Under the bed of a plasma table, two steel angles run side by side across the floor with a 12 mm gap between them. A soft foam seal fills the gap and must be shielded from falling dross and from the scraper used for cleaning.

Take the gap's centre line as y = 0 and the table's middle as x = 0. The angles' level tops are flush and reach from y = ±6 to ±56. Each has M5 threads at x = ±127.5, ±427.5 and ±727.5, at y = +21 in one and −21 in the other. You need not use them all. The legs leave 1620 mm free between them.

There is no load beyond slag and scraping. One per table, 100 a year.

A flat strip is enough, as both angles give it a level seat. It is laser-cut from 1.5 mm DC01, thin enough for a scraper to ride over, and oiled.

At 1618 long it drops between the legs with 1 mm at each end. It is 70 wide, so it covers the gap and 29 mm of each angle, with 14 mm of metal outside the screw centres. The corners are rounded to 3.

Six of the twelve threads are used, one at each x position, on alternate sides of the gap. Three screws thus hold the strip down on each angle, and neither long edge is left loose. The holes are 5.5 mm. The pattern repeats when the strip is turned end for end, so it cannot be fitted the wrong way round.

The model, in build123d:

```python
"""Seal cap."""

from build123d import *

SIDES = (-1, 1)
PLATE = 6
SKIN = 1.5  # the strip's thickness
CLEAR = {3: 3.4, 4: 4.5, 5: 5.5, 6: 6.6, 8: 9, 10: 11}  # ISO 273 medium clearance holes
FRAME_W = 1820
LEG_WEB = 100
PANEL_PITCH = 855
PANEL_SCREWS, PANEL_SCREW_IN = (-300, 0, 300), 15
WALL_SCREWS = [s * PANEL_PITCH / 2 + x for s in SIDES for x in PANEL_SCREWS]
SEAL_L = FRAME_W - 2 * LEG_WEB
SEAL_CAP_W, SEAL_CAP_SCREWS = 70, [(x, (PLATE + PANEL_SCREW_IN) * (-1) ** k) for k, x in enumerate(WALL_SCREWS)]

with BuildPart() as strip:
    with BuildSketch():
        RectangleRounded(SEAL_L - 2, SEAL_CAP_W, 3)
        with Locations(*SEAL_CAP_SCREWS):
            Circle(CLEAR[5] / 2, mode=Mode.SUBTRACT)
    extrude(amount=SKIN)

result = strip.part
```
